Under the warning beacon's window in a cart's front sheet sits a small plate that marks it. Two M4 threads lie level, 44 mm apart, in a 4 mm bracket behind the 2 mm sheet. From the point midway between them, the window's lower edge is 13 mm up, and the nearest other screw heads, 7.6 mm across, are 65 mm out to each side and 16 mm down. The plate carries no load. Twenty are made a year, for a dry indoor hall.

All this plate has to do is lie flat and offer a clean face for a marking. It is cut by laser from 1 mm DC01 and painted in a colour of its own, so that it stands out from the sheet.

At 64 × 24 mm it sits close under the window, with 1 mm left below the window's edge. It ends 29 mm short of the neighbouring screw heads. Two 4.5 mm holes, 44 mm apart, pass the M4 screws and stand 10 mm from the ends, so a 7.6 mm head sits wholly on the plate.

The 2 mm corner radii take off the sharp points. Thicker sheet would gain nothing, since the front sheet backs the plate all over.

CAD program (CadQuery, mm):

```python
"""Alarm plate."""

import cadquery as cq

SHEET_R = 2
PLATE = (64, 24, 1)
PLATE_PITCH = 44
CLEAR = {3: 3.4, 4: 4.5, 5: 5.5, 6: 6.6, 8: 9, 10: 11, 12: 13.5, 16: 17.5, 20: 22}
SIDES = (-1, 1)


def pair(dx, dy=0):
    return [(s * dx / 2, s * dy / 2) for s in SIDES]


result = (
    cq.Workplane("XY")
    .box(*PLATE, centered=(True, True, False))
    .edges("|Z")
    .fillet(SHEET_R)
    .faces("<Z")
    .workplane(origin=(0, 0, 0), invert=True)
    .pushPoints(pair(PLATE_PITCH))
    .circle(CLEAR[4] / 2)
    .cutThruAll()
)
```
